- Job: belly of a toy quadcopter. It holds the battery, which a child changes without tools, and closes the craft from below.
- Datum: middle of the cross axle; nose toward -y, z up.
- Upper shell (the canopy): seam at z = -2, about 28 × 40 mm. Its tail has an opening for the socket, 10.2 mm wide at the seam, and its moulding gate, 3 mm wide, is on the rim at (13.5, -7). Three 1.2 × 4 mm screws go up into it at (0, -18.7) and (±10.2, 16.6).
- Frame: arms 2.8 mm wide on the diagonals, undersides at z = -3.3, to be held without rattle. Two lugs round the axle, 4 mm wide at the foot and with their undersides at the same height, pass through the side walls to x = ±13.3.
- Battery: a soft pouch, 6.5 × 17 × 27 mm, centred at y = 0.5, that enters from the tail. It may swell by 0.7 mm, but not in its last 2.5 mm toward the tail, a taped protection board 4.5 mm high. Its roof is a film at z = -3.8. It weighs 5.6 g. In a fall from 1.5 m, with about 10 mm of give in the cage, it pulls with a peak of about 0.0056 × 9.81 × 2 × 1500/10 = 16.5 N.
- Releasing it should take less than 5 N.
- Socket: 5.8 mm wide, from z = -1.2 to 2, facing the tail at y = 18.
- Two lamps inside the nose, at x = ±3.7, must show ahead.
- 100,000 a year.

I mould it in ABS with 0.95 mm walls, opening at the seam. The battery's mouth and the nose windows face sideways, so each end gets a slide.

The bay is 17.6 mm wide at the floor and 27.4 mm long, with rails at the sides and a stop in front. Its floor lies 7.2 mm under the tail deck, which leaves the pouch its 0.7 mm to swell.

A door would be one more piece to lose, so the floor itself has a spring tongue, 12 mm wide and 14.5 mm long, with a 1.3 mm catch. The catch is square toward the battery and ramped for its way in. Pressing the tab takes about 3 N, and 3 × 14.5/1.8 = 24 MPa at the root is easy for ABS. A slot in the belly lets a blunt tip push out a battery that sticks.

In a fall the battery's 16.5 N bear on the catch about 1.1 mm above the middle of the tongue's thickness. They bend it down by 16.5 × 1.1 × 12.7²/(2 × 2200 × 0.86) = 0.77 mm, so about 0.5 mm of the catch still holds a battery that lies on the floor. But a new one can ride up by its 0.7 mm of room to swell. Then only 1.3 - 0.7 = 0.6 mm of the catch stands behind it, less than the tongue bends, and it comes out. So the part as drawn does not hold a new battery in that fall.

A firm foam pad, 3 mm thick, must go on top of the battery's protection board, under the tape. It fills the 7.2 - 4.5 = 2.7 mm up to the roof and keeps that end on the floor, and the pouch before it keeps its room to swell. The 0.5 mm of catch that then holds is not much, and the cage's give is an estimate, so drops on the tail must prove it.

A sharp rib under each arm stands 0.12 mm too high and is crushed as the screws close, which stops the rattle. The screw heads sit in channels under 1 mm tabs. A notched sill closes the tail round the socket.

The model, in CadQuery:

```python
"""Lower body."""

import math
import cadquery as cq

DRAFT = 1  # degrees
SIDES = (1, -1)
CW, CCW = -1, 1
ROTORS = {"front left": (-45, CW, 43), "rear left": (45, CCW, 41), "rear right": (135, CW, 41), "front right": (225, CCW, 53)}
FRAME_Z = -3.3
ARM_W = 2.8
NOTCH_RADIUS, NOTCH_L = 18, 8  # where the arms pass the shells
LUG_D, LUG_OUT = 3.8, 13.3
CLEAR_D = 1.4
HEAD_ROOM_D = 2.7
SHELL_SCREWS = [(0, -18.7), (10.2, 16.6), (-10.2, 16.6)]
SCREW_TAB_T = 1
WALL = 0.95
SEAM_Z = -2
BELLY_Z = -12
SHELL_HALF = 16  # reaches past both sides
TAIL_Y, TAIL_R, TAIL_LEAN = 16.1, 25, 3  # the tail is hollow in plan
TUB_PLAN = [(0, -20.3, 0, -16.3, 0.9), (7, -18.7, 6.4, -16, 0.8), (11.3, -15.8, 9.9, -14.7, 0.4), (13.5, -11.9, 10.9, -11.5, 0.18),
            (13.8, -7, 10.9, -7, 0.18), (13.1, 0, 10.5, 0, 0.2), (12.6, 9, 10, 9, 0.22), (12.2, 24, 9.8, 24, 0.25)]
TUB_FULLNESS = 5
NOTCH_PLAY = 0.15
CRUSH_W, CRUSH = 0.5, 0.12  # a sharp rib under each arm is crushed as the shells close, and holds the frame against the canopy
GATE_X, GATE_Y, GATE_W, GATE_RELIEF = 13.5, -7, 3, 0.15  # the lower rim clears the canopy's gate
PORT_W = 10.2
PORT_SILL_Z = 1.2
NOSE_Y, NOSE_DEPTH = -15.5, 10  # the nose's panel and windows lie before this
NOSE_PANEL_W, NOSE_PANEL_Z, NOSE_PANEL_STEP = 14, -3.6, 0.25
NOSE_WINDOW, NOSE_WINDOW_X, NOSE_WINDOW_Z = 2.1, 3.7, -6.8
TUB_END_TOP, TUB_END_FOOT = 15.35, 13.8  # y of the sloping wall with the cell's mouth
FLOOR_Z = BELLY_Z + WALL
BELLY_SLOT_W, BELLY_SLOT_Y = 3, (-15.2, -1)  # vents the cell, and runs on past its nose, where a blunt tip pushes it out
TONGUE_W, TONGUE_SLIT, TONGUE_ROOT_Y, TONGUE_END_Y = 12, 1, 1.5, 16  # its end stands out as a tab; 3 N there free the cell
CATCH_H, CATCH_LAND = 1.3, 0.2
RAIL_T, RAIL_H, RAIL_FOOT_H = 0.85, 4.5, 1.8
STOP_W, STOP_T, STOP_H = 13, 1, 3
SCOOP_W, SCOOP_Y, SCOOP_L, SCOOP_H = 13, 15.1, 2, 2  # a bevel over the mouth lets a fingertip push the cell home
CELL_T, CELL_W, CELL_L, CELL_Y = 6.5, 17, 27, 0.5  # it lies where it balances the craft on the axle
CELL_PLAY, CELL_END_PLAY, CELL_SWELL = 0.3, 0.2, 0.7  # a worn pouch grows by a tenth of its thickness
DECK_Z = FLOOR_Z + CELL_T + CELL_SWELL  # underside of the tail deck
STOP_Y, CATCH_Y = CELL_Y - CELL_L / 2 - CELL_END_PLAY, CELL_Y + CELL_L / 2 + CELL_END_PLAY
BOARD_Z = 2
HEADER = (5.8, 5, 3.2)


def turned(profile):
    """A solid of revolution about the hollow tail's upright axis from (radius, z) corners."""
    return cq.Workplane("XZ", origin=(0, TAIL_Y + TAIL_R, 0)).polyline(profile).close().revolve(360, (0, 0, 0), (0, 1, 0))


def drafted(length, width, z0, z1, at=(0, 0), draft=DRAFT):
    """A block that has its size at z0 and narrows toward z1."""
    narrowing = 2 * abs(z1 - z0) * slope(draft)
    return (
        cq.Workplane("XY", origin=(at[0], at[1], z0))
        .rect(length, width)
        .workplane(offset=z1 - z0)
        .rect(length - narrowing, width - narrowing)
        .loft(ruled=True)
    )


def across(corners, half_width):
    """A (y, z) outline drawn out to both sides."""
    return cq.Workplane("YZ").polyline(corners).close().extrude(half_width, both=True)


def slope(degrees):
    return math.tan(math.radians(degrees))


def on_arms(body):
    """Copies of a body that lies along +x, one on each arm."""
    copies = cq.Workplane("XY")
    for angle, _, _ in ROTORS.values():
        copies = copies.union(body.rotate((0, 0, 0), (0, 0, 1), angle))
    return copies


def side_walls(plan, end_z, fullness, inset=0, nose_inset=0):
    """A solid lofted from the seam to end_z through the stations of a plan, drawn in by inset."""
    stations = [(-a, b, -c, d, e) for a, b, c, d, e in plan[:0:-1]] + plan
    seam = [cq.Vector(s[0], s[1], 0) for s in stations]
    leans = [cq.Vector(s[2] - s[0], s[3] - s[1], 0) for s in stations]
    lengths = [0.0]
    for a, b in zip(seam, seam[1:]):
        lengths.append(lengths[-1] + (b - a).Length)
    height, levels, sections = end_z - SEAM_Z, 7, []
    for level in range(levels + 1):
        u = level / levels
        points = [p + lean * (s[4] * u + (1 - s[4]) * u**fullness) for p, lean, s in zip(seam, leans, stations)]
        curve, moved = cq.Edge.makeSpline(points, parameters=lengths), []
        for point, lean, s, length in zip(points, leans, stations, lengths):
            tangent = curve.tangentAt(length, mode="parameter")
            inward = cq.Vector(-tangent.y, tangent.x, 0)
            steep = lean.dot(inward) * (s[4] + (1 - s[4]) * fullness * u ** (fullness - 1)) / height
            depth = inset + nose_inset * (abs(s[0]) <= NOSE_PANEL_W / 2)
            moved.append(point + inward * (depth * math.hypot(1, steep)) + cq.Vector(0, 0, SEAM_Z + u * height))
        sections.append(cq.Wire.assembleEdges([cq.Edge.makeSpline(moved, parameters=lengths), cq.Edge.makeLine(moved[-1], moved[0])]))
    return cq.Workplane(obj=cq.Solid.makeLoft(sections))


def behind_tail(end_z, inset=0):
    """The space behind the hollow tail, which leans forward from the seam to end_z."""
    radius, lean = TAIL_R + inset, abs(end_z - SEAM_Z) * slope(TAIL_LEAN)
    return turned([(0, SEAM_Z), (radius, SEAM_Z), (radius + lean, end_z), (0, end_z)])


def arm_notches(z0, z1, draft):
    return on_arms(drafted(NOTCH_L, ARM_W + 2 * NOTCH_PLAY, z0, z1, (NOTCH_RADIUS, 0), draft))


def screw_corners(width, z):
    """A round-ended column down from z at each shell screw, which runs out to the nose or to its corner of the tail."""
    depth = SEAM_Z - BELLY_Z
    spread = depth * slope(0.6)
    corners = cq.Workplane("XY")
    for x, y in SHELL_SCREWS:
        out_x, out_y = math.copysign(2, x) if x else 0, math.copysign(2, y)
        size_x, size_y, radius = width + 2 * abs(out_x), width + 2 * abs(out_y), width / 2 - 0.05
        top = cq.Sketch().rect(size_x, size_y).vertices().fillet(radius)
        foot = cq.Sketch().rect(size_x + 2 * spread, size_y + 2 * spread).vertices().fillet(radius + spread)
        corners = corners.union(
            cq.Workplane("XY", origin=(x + out_x, y + out_y, z))
            .placeSketch(top, foot.moved(cq.Location(cq.Vector(0, 0, -depth))))
            .loft()
        )
    return corners


def under_tail(grow):
    """The free space under the tail deck and behind the tub, grown by a wall."""
    back = TUB_PLAN[-1][1] + 1
    corners = [(TUB_END_FOOT - grow, BELLY_Z), (back, BELLY_Z), (back, DECK_Z + grow), (TUB_END_TOP - grow, DECK_Z + grow)]
    if grow:
        corners.append((TUB_END_TOP - grow, DECK_Z))
    return across(corners, SHELL_HALF)


def cell_mouth(y0, y1):
    half = CELL_W / 2 + CELL_PLAY
    return (
        cq.Workplane("XZ", origin=(0, y0, 0))
        .polyline([(-half, FLOOR_Z), (half, FLOOR_Z), (half + 0.15, DECK_Z), (-half - 0.15, DECK_Z)])
        .close()
        .extrude(y0 - y1)
    )


def finger_scoop(back):
    top = DECK_Z + SCOOP_H
    return across([(SCOOP_Y, DECK_Z), (back, DECK_Z), (back, top), (SCOOP_Y + SCOOP_L, top)], SCOOP_W / 2)


def tub_skin():
    """The lower body's outside, as one solid."""
    panel = drafted(NOSE_PANEL_W, NOSE_DEPTH, NOSE_PANEL_Z, BELLY_Z - 1, (0, NOSE_Y - NOSE_DEPTH / 4), -DRAFT)
    skin = (
        side_walls(TUB_PLAN, BELLY_Z, TUB_FULLNESS)
        .cut(under_tail(0))
        .cut(behind_tail(BELLY_Z))
        .cut(panel.cut(side_walls(TUB_PLAN, BELLY_Z, TUB_FULLNESS, NOSE_PANEL_STEP)))
    )
    # the tongue's tab, and the bevel over the mouth
    tab = cq.Workplane("XY", origin=(0, TUB_END_FOOT - 1, BELLY_Z)).box(
        TONGUE_W, TONGUE_END_Y - TUB_END_FOOT + 1, WALL, centered=(True, False, False)
    )
    skin = skin.union(tab).cut(finger_scoop(TUB_PLAN[-1][1]))
    # channels for the screw heads
    return skin.cut(screw_corners(HEAD_ROOM_D, SEAM_Z - SCREW_TAB_T))


def crush_ribs():
    rib = across([(-CRUSH_W, FRAME_Z - 3 * CRUSH), (CRUSH_W, FRAME_Z - 3 * CRUSH), (0, FRAME_Z + CRUSH)], NOTCH_L / 2)
    return on_arms(rib.translate((NOTCH_RADIUS, 0, 0))).cut(side_walls(TUB_PLAN, BELLY_Z, TUB_FULLNESS, WALL + 0.05))


def tub_hollow():
    """The room in the lower body with its notches and mouth, less bosses, rails and the cell's stop."""
    above_floor = cq.Workplane("XY", origin=(0, 0, FLOOR_Z)).box(2 * SHELL_HALF, 60, -FLOOR_Z, centered=(True, True, False))
    gate = cq.Workplane("XY", origin=(GATE_X, GATE_Y, SEAM_Z - GATE_RELIEF)).box(
        GATE_W + 1, GATE_W + 0.4, GATE_RELIEF, centered=(True, True, False)
    )
    hollow = (
        side_walls(TUB_PLAN, BELLY_Z, TUB_FULLNESS, WALL, NOSE_PANEL_STEP)
        .intersect(above_floor)
        .cut(under_tail(WALL))
        .cut(behind_tail(BELLY_Z, WALL))
        .cut(screw_corners(HEAD_ROOM_D + 2 * WALL, SEAM_Z))
        .union(arm_notches(SEAM_Z, FRAME_Z - CRUSH, DRAFT))
        .cut(crush_ribs())
        .union(gate)
        .union(drafted(2 * LUG_OUT + 4, LUG_D + 4 * NOTCH_PLAY, SEAM_Z, FRAME_Z - CRUSH))
    )
    # a rail along each side of the cell, flush with the mouth, and a stop before it
    rail_x, length, middle = CELL_W / 2 + CELL_PLAY + 0.1 + RAIL_T, TUB_END_FOOT - STOP_Y, (TUB_END_FOOT + STOP_Y) / 2
    hollow = (
        hollow.cut(drafted(2 * SHELL_HALF, length, BELLY_Z, FLOOR_Z + RAIL_FOOT_H, (0, middle)))
        .cut(drafted(2 * rail_x + 0.2, length - 0.2, BELLY_Z, FLOOR_Z + RAIL_H, (0, middle)))
        .union(cell_mouth(STOP_Y, TUB_END_TOP + 1))
    )
    width = (STOP_W - BELLY_SLOT_W) / 2 - 0.1
    for side in SIDES:
        hollow = hollow.cut(
            drafted(width, STOP_T, BELLY_Z, FLOOR_Z + STOP_H, (side * (STOP_W - width) / 2, STOP_Y - STOP_T / 2), 0.6)
        )
    screws = cq.Workplane("XY", origin=(0, 0, SEAM_Z)).pushPoints(SHELL_SCREWS).circle(CLEAR_D / 2).extrude(-SCREW_TAB_T)
    return hollow.union(screws)


def catch():
    """On the tongue's end: square toward the cell, with a ramp for its way in."""
    return across([(CATCH_Y, FLOOR_Z), (TONGUE_END_Y, FLOOR_Z), (CATCH_Y + CATCH_LAND, FLOOR_Z + CATCH_H), (CATCH_Y, FLOOR_Z + CATCH_H)], TONGUE_W / 2)


def belly_slots():
    """A vent, and the two slits that free the catch's spring tongue."""
    vent = (
        cq.Workplane("XY", origin=(0, sum(BELLY_SLOT_Y) / 2, BELLY_Z))
        .rect(BELLY_SLOT_W, BELLY_SLOT_Y[1] - BELLY_SLOT_Y[0])
        .extrude(WALL)
        .edges("|Z")
        .fillet(0.8)
    )
    slits = (
        cq.Workplane("XY", origin=(0, 0, BELLY_Z))
        .pushPoints([(side * (TONGUE_W + TONGUE_SLIT) / 2, TUB_END_FOOT) for side in SIDES])
        .slot2D(2 * (TUB_END_FOOT - TONGUE_ROOT_Y), TONGUE_SLIT, 90)
        .extrude(WALL)
    )
    return vent.union(slits)


def nose_windows():
    return (
        cq.Workplane("XZ", origin=(0, NOSE_Y, 0))
        .pushPoints([(side * NOSE_WINDOW_X, NOSE_WINDOW_Z) for side in SIDES])
        .rect(NOSE_WINDOW, NOSE_WINDOW)
        .extrude(1.5 * NOSE_DEPTH)
        .edges("|Y")
        .fillet(0.3)
    )


def port_sill():
    """Rises from the tail into the canopy's opening and shuts it under the board, with a notch round the socket."""
    inner, outer = TAIL_R + 0.05, TAIL_R + WALL - 0.05
    lean = (PORT_SILL_Z - SEAM_Z) * slope(DRAFT)
    return (
        turned([(inner, SEAM_Z), (outer, SEAM_Z), (outer - lean, PORT_SILL_Z), (inner + lean, PORT_SILL_Z)])
        .intersect(drafted(PORT_W - 4 * NOTCH_PLAY, 4 * WALL, SEAM_Z, PORT_SILL_Z, (0, TAIL_Y)))
        .cut(drafted(HEADER[0] + 2 * NOTCH_PLAY, 4 * WALL, BOARD_Z - HEADER[2] - NOTCH_PLAY, BOARD_Z, (0, TAIL_Y), -DRAFT))
    )


result = (
    tub_skin()
    .cut(tub_hollow())
    .union(port_sill())
    .union(catch())
    .cut(belly_slots())
    .cut(nose_windows())
)
```
